A sprung bolt locks each hip of a child's brace. It slides out of an aluminium part into a seat in a steel plate. Design the piece that guides it and closes the lock's bore.

Datum: the aluminium part's inner face, measured outward along the bolt.
- Bolt: 4.96 mm in diameter. It carries 950 N sideways, centred 2 mm inward of the datum.
- Bore in the aluminium: 13.5 mm across and 4.9 mm deep, loaded from the inner face. The steel plate passes 0.5 mm away.
- A spring, 7.6 mm inside and 9 mm outside, surrounds the bolt. It needs a seat 1.2 mm out.
- A button's skirt, 9.2 mm inside and 10.9 mm outside, comes in as far as 3.2 mm.
- A ring round the bolt comes in to 5.4 mm.
- Greased; 80 a year.

The bolt's load lies outside its support, so the pressure piles up at the guide's inner edge. With 4.6 mm of bearing length, the mean is 950 N / (5 × 4.6 mm) = 41 MPa, and the lever raises the edge to about 270 MPa. Bare aluminium would wear there as the bolt slides, so the guide is stainless 420, turned, hardened, and ground inside and out.

The 5 mm bore keeps a square edge toward the plate, for full support where it counts, and has its 0.3 mm lead-in only at the other end.

The outside is 13.54 mm, a press fit, with a tapered start. If it ever crept, the plate would stop it after 0.5 mm.

A groove from 7.2 to 11.1 mm across leaves a floor of 1.2 mm. The spring stands on that floor round the inner tube, and the skirt dips in outside the spring with 0.1 mm of play. Spring, skirt and guide thus share the same 4.9 mm of depth.

CAD program (CadQuery, mm):

```python
"""Bolt guide."""

import cadquery as cq

PRESS = 0.04
LEAD_IN = 0.3
GUIDE_CUP_D, GUIDE_CUP_L, GUIDE_GROOVE, LOCK_FLOOR = 13.5, 4.9, (7.2, 11.1), 1.2  # the bolt's hard guide, with a groove for the ejector spring and the button's skirt
BOLT_D = 5


def turned(*profile):
    """A piece that is turned about z, from its half section of (diameter, z)."""
    return (
        cq.Workplane("XZ")
        .polyline([(d / 2, z) for d, z in profile])
        .close()
        .revolve(360, (0, 0), (0, 1))
    )


def pressed_in(seat, length):
    return [(seat - LEAD_IN, 0), (seat + PRESS, 0.4), (seat + PRESS, length)]


GUIDE_CUP_PROFILE = [(d, GUIDE_CUP_L - z) for d, z in pressed_in(GUIDE_CUP_D, GUIDE_CUP_L)]

groove = (
    cq.Workplane("XY", origin=(0, 0, LOCK_FLOOR))
    .circle(GUIDE_GROOVE[1] / 2)
    .circle(GUIDE_GROOVE[0] / 2)
    .extrude(GUIDE_CUP_L)
)

cup = turned(
    (BOLT_D, 0),
    *GUIDE_CUP_PROFILE[::-1],
    (BOLT_D + 2 * LEAD_IN, GUIDE_CUP_L),
    (BOLT_D, GUIDE_CUP_L - LEAD_IN),
).cut(groove)

result = cup
```
